A bronze-coloured ring is wanted round the dark lens of a litter box's display, 60,000 a year. It sits in a round recess of 75.3 mm diameter and 2.3 mm depth, whose flat floor is the datum. For the ring's own gate scar the floor has a pocket at the bottom, 35 to 37.5 mm below the middle, 5 mm wide and 0.6 mm deep. The lens is 72 mm across and as thick as the recess is deep; it is taped to the floor, and round its back edge runs a rebate 1.05 mm high and 2.1 mm wide. At the top its edge has a gate scar just in front of the rebate, which needs a room 5 mm wide, 0.7 mm high and 0.6 mm deep, and should not be seen. Fingers wipe over the ring, and there is no other load.

The lens is taped down anyway, so it can hold the ring too. I give the ring an inward flange, 2 mm wide and 1 mm thick, that lies in the lens's rebate with 0.05 mm to spare. It needs no glue or clips of its own.

The outside is 75 mm and the inside 72.2 mm, which leaves a wall of 1.4 mm. The ring is 2.5 mm high and stands 0.2 mm above the recess, with bevelled edges for the wiping finger.

It is moulded in ABS, which takes paint well, and painted bronze. It is gated on its back at the bottom, out of sight, where the floor's pocket takes the scar. At the top a 5 mm pocket is cut into the back for the lens's scar, and a lip of about 0.75 mm stays in front of it.

The part in CadQuery (millimetres):

```python
"""Display rim. It lies about the Y axis: the recess's floor is at y = -257.7, the front faces -Y and the top is at +Z."""

import cadquery as cq

PLAY = 0.3
SCAR_W = 5
SCAR_DEPTH = 0.6
DISPLAY_Y = -260
RIM_D = 75
LENS_D = 72
LENS_T = 2.3

LENS_SEAT = DISPLAY_Y + LENS_T
RIM_FLANGE_W, RIM_FLANGE_T = 2, 1
LENS_REBATE = LENS_SEAT - RIM_FLANGE_T - 0.05
LENS_GATE_T = 0.7


def lens_scar_room():
    """A pocket in the back of the rim, at the top, whose lip hides the lens's gate scar"""
    y0, z0 = LENS_REBATE - LENS_GATE_T, LENS_D / 2 - 2 * RIM_FLANGE_W
    return cq.Workplane("XY", origin=(0, y0, z0)).box(
        SCAR_W, LENS_SEAT - y0, LENS_D / 2 + SCAR_DEPTH - z0, centered=(True, False, False)
    )


def make_display_rim():
    seat, inner = LENS_SEAT, LENS_D / 2 + 0.1
    return (
        cq.Workplane("XY")
        .polyline([
            (inner - RIM_FLANGE_W, seat), (RIM_D / 2, seat), (RIM_D / 2, DISPLAY_Y + 0.2), (RIM_D / 2 - 0.4, DISPLAY_Y - 0.2),
            (inner + PLAY, DISPLAY_Y - 0.2), (inner, DISPLAY_Y + 0.1),
            (inner, seat - RIM_FLANGE_T), (inner - RIM_FLANGE_W, seat - RIM_FLANGE_T),
        ])
        .close()
        .revolve(360, (0, 0, 0), (0, 1, 0))
        .cut(lens_scar_room())
    )


result = make_display_rim()
```
